A toy mouse sees walls with an infrared emitter behind one eye and a receiver behind the other. Its white shell scatters light inside, and stray light would drown the echo. Each sensor needs a shade; one design must serve both sides.
- Sensor: an upright block 4.5 mm wide, 1.5 mm thick and 5.7 mm high on two legs. A lens 1.5 mm across bulges from its front face, 4.5 mm above the foot.
- The back of the eye's seat is a flat face, 4.0 mm from the centre of the sensor's foot. The line to it points 47° outward from straight ahead and 15° up; on the other side it's mirrored. Don't touch this face.
- The shade is pushed on by hand from above after soldering, stays on when the toy is thrown about, and must be dark to infrared.
- 200,000 a year.

The shade has to block infrared and hold on by itself. A boot in soft TPE, filled with carbon black, does both: its pocket is 0.1 mm smaller than the sensor each way and is stretched over it, with a chamfer at the mouth to start it.

Side and back walls are 0.65 mm. The front is 1.45 mm thick, so the 2 mm window becomes a short tunnel that cuts off light from the side. The lens settles into this window, which also keeps the boot from riding up.

A square front corner would run about 1 mm into the eye's seat. It's bevelled parallel to that face, 0.2 mm clear of it, which leaves some 0.4 mm of wall at the tightest spot. Both front corners are bevelled alike, so one injection mould serves left and right. A single slide draws the window.

CAD program (OpenSCAD, mm):

```openscad
// Sensor hood. A soft black boot that keeps the emitter's stray light in the white shell from the receiver. It is stretched over the package, and the lens snaps into its window.

$fn = 96;
eps = 0.01;

NOSE_Y = -66;
RUMP_Y = 30;
HALF_WIDTH = 32.2;
EGG = [0.08, 0.06, 0.26];  // how the plan narrows toward the nose and fills out at the rump
CROWN_Y = -12;
CROWN_Z = 59;
// fullness and lean of the back's three profiles
BROW = [2.5, 0.14];
FLANK = [2.1, 0.08];
RUMP = [1.9, 0.07];
// the seam starts under the nose ...
SEAM_Z = 15.6;
SEAM_SLOPE = 0.04;
// ... and climbs in an S ahead of the wheel
SEAM_RISE = 13;
SEAM_MID = -24.5;
SEAM_RUN = 18;
EYE_AT = [39, 0.26];
EYE_PAD = 2.6;
BOARD_Z = 15.2;
BOARD_THICK = 1.6;
BOARD_TOP = BOARD_Z + BOARD_THICK;
SENSOR_AT = [17.2, -44.3];  // behind each eye and a little outside its axis, so that the domes turn beam and view toward each other
SENSOR = [4.5, 1.5, 5.7];
SENSOR_LENS = [1.5, 4.5];
SPACER = [4, 7];
SENSOR_Z = BOARD_TOP + SPACER[1];
HOOD_WALL = 0.6;
HOOD_FRONT = 1.4;
HOOD_WINDOW = 2;
HOOD_GRIP = 0.1;
HOOD_GAP = 0.2;  // clear of the pad behind the eye
HOOD_DRAFT = 0.5;
HOOD_CORNER = 0.3;
HOOD_CHAMFER = 0.3;

function tanh(x) = 1 - 2 / (exp(2 * x) + 1);

function seam(y) =
    SEAM_Z + SEAM_SLOPE * (y - NOSE_Y) + SEAM_RISE * (1 + tanh((y - SEAM_MID) / SEAM_RUN)) / 2;

// The straight line under the seam's S, on which the back's sections stand.
function waist(y) =
    seam(NOSE_Y) + (seam(RUMP_Y) - seam(NOSE_Y)) * (y - NOSE_Y) / (RUMP_Y - NOSE_Y);

function profile(shape, rise) =
    sqrt(1 - pow(max(rise, 0), shape[0])) * (1 - shape[1] * rise);

// The back, at a turn round from the nose and an angle up from the waist, both in degrees.
function back_point(turn, angle) =
    let (
        rise = sin(angle),
        front = CROWN_Y + (NOSE_Y - CROWN_Y) * profile(BROW, rise),
        rear = CROWN_Y + (RUMP_Y - CROWN_Y) * profile(RUMP, rise),
        along = -cos(turn),
        a = along * cos(max(angle, 0)),
        egg = 1 + EGG[0] * a + EGG[1] * a * a + EGG[2] * a * a * a,
        y = (front + rear + (rear - front) * along) / 2
    )
    [HALF_WIDTH * profile(FLANK, rise) * egg * sin(turn), y, waist(y) + (CROWN_Z - waist(y)) * rise];

function outward(turn, level) =
    let (
        around = back_point(turn + 0.01, level) - back_point(turn - 0.01, level),
        up = back_point(turn, level + 0.001) - back_point(turn, level),
        out = cross(around, up)
    )
    out / norm(out);

// A block on z = 0 that narrows by inset on every side toward its top.
module taper(size, height, inset) {
    linear_extrude(height, scale = [1 - 2 * inset / size[0], 1 - 2 * inset / size[1]])
        square(size, center = true);
}

module hood_body() {
    height = SENSOR[2] + HOOD_WALL;
    x = SENSOR[0] / 2 + HOOD_WALL - HOOD_CORNER;
    front = -SENSOR[1] / 2 - HOOD_FRONT + HOOD_CORNER;
    rear = SENSOR[1] / 2 + HOOD_WALL - HOOD_CORNER;
    hull()
        for (px = [-x, x], py = [front, rear])
            translate([px, py, 0])
                cylinder(h = height, r1 = HOOD_CORNER, r2 = HOOD_CORNER - height * tan(HOOD_DRAFT));
}

// Everything beyond the pad behind the left eye, seen from the sensor.
module eye_side() {
    angle = asin(EYE_AT[1]);
    out = outward(EYE_AT[0], angle);
    eye = back_point(EYE_AT[0], angle) - [SENSOR_AT[0], SENSOR_AT[1], SENSOR_Z];
    reach = eye * out - EYE_PAD - HOOD_GAP;
    size = 5 * SENSOR[2];
    translate(reach * out)
        rotate([0, acos(out[2]), atan2(out[1], out[0])])
            translate([-size / 2, -size / 2, 0])
                cube(size);
}

module hood_pocket() {
    size = [SENSOR[0] - HOOD_GRIP, SENSOR[1] - HOOD_GRIP];
    lead = HOOD_CHAMFER + eps;
    past = 0.1;
    taper(size, SENSOR[2], SENSOR[2] * tan(HOOD_DRAFT));
    // chamfered mouth
    translate([0, 0, -eps])
        taper(size + 2 * [lead, lead], lead + past, lead + past);
}

module hood_window(reach = SENSOR[1] + HOOD_FRONT) {
    translate([0, 0, SENSOR_LENS[1]])
        rotate([90, 0, 0])
            cylinder(h = reach, d = HOOD_WINDOW);
}

difference() {
    hood_body();
    // both front corners are bevelled, so that it fits behind either eye
    eye_side();
    mirror([1, 0, 0]) eye_side();
    hood_pocket();
    hood_window();
}
```
